Two cable conduits come down to the forearm of a ladling robot, above molten aluminium, and end in M16 glands 24 mm across that need a holder; they tug on it with up to 50 N together. It is fixed to a flat upright face by two M5 screws, one above the other, 20 and 40 mm below the elbow's axis. Two sensor rods with 12 mm heads slide up past it, 13 mm out from that face and 26 mm to either side of the screws, to 46 mm below the axis, and want 10 mm of air between them and the holder; the holder may stand out 65 mm and be 90 mm wide, and 40 are needed a year.

The rods rise exactly where a plain shelf would sit, so the shelf becomes a tee. Its stem is 20 mm wide and passes between the rod heads with 10 mm of air on each side. It widens to 80 mm only from 29 mm out, again 10 mm past the heads.

Two 16.5 mm holes, 44 mm apart and 42 mm out, take the glands and leave room for a spanner. The shelf lies 62 mm below the axis. From there the stem folds up into a 52 mm flange with two 5.5 mm holes for the screws.

I use 4 mm stainless 304, laser-cut and folded once. It needs no paint. The 50 N act 34 mm beyond the bend, so the stem sees 1,700 / (20 × 4² / 6) = 32 MPa.

The part in CadQuery (millimetres):

```python
"""Conduit shelf. A tee: the sensor rods pass on both sides of its stem, with 10 of air round their heads.
x runs out from the upright face, y across it from the line of the screws, and z up from the shelf's underside, which lies 62 below the elbow's axis."""

import cadquery as cq

CLEAR = {3: 3.4, 4: 4.5, 5: 5.5, 6: 6.6, 8: 9, 10: 11, 12: 13.5, 16: 17.5}
GLAND_HOLE = 16.5
SHELF_S, SHELF_T, SHELF_OUT, SHELF_STEM, SHELF_GLANDS, SHELF_SCREWS = 62, 4, 42, (29, 20), 44, (20, 40)  # the stem's length and width

half, heel, neck, stem = SHELF_GLANDS / 2 + 18, 2 * SHELF_T, SHELF_STEM[0], SHELF_STEM[1] / 2
top = SHELF_S - SHELF_SCREWS[0] + 10

# the stem and its upright flange, bent round an inner radius of SHELF_T
shelf = (
    cq.Workplane("XZ")
    .polyline([(0, 0), (neck, 0), (neck, SHELF_T), (SHELF_T, SHELF_T), (SHELF_T, top), (0, top)])
    .close()
    .extrude(stem, both=True)
    .edges(cq.selectors.NearestToPointSelector((SHELF_T, 0, SHELF_T)))
    .fillet(SHELF_T)
    .edges(cq.selectors.NearestToPointSelector((0, 0, 0)))
    .fillet(heel)
)

# the head, with the holes for the glands
head = (
    cq.Workplane("XY")
    .box(SHELF_OUT + 15 - neck, 2 * half, SHELF_T, centered=(False, True, False))
    .translate((neck, 0, 0))
)
glands = (
    cq.Workplane("XY")
    .pushPoints([(SHELF_OUT, side * SHELF_GLANDS / 2) for side in (-1, 1)])
    .circle(GLAND_HOLE / 2)
    .extrude(SHELF_T)
)

# the screw holes through the flange
screws = (
    cq.Workplane("YZ")
    .pushPoints([(0, SHELF_S - s) for s in SHELF_SCREWS])
    .circle(CLEAR[5] / 2)
    .extrude(SHELF_T)
)

result = shelf.union(head).cut(glands).cut(screws)
```
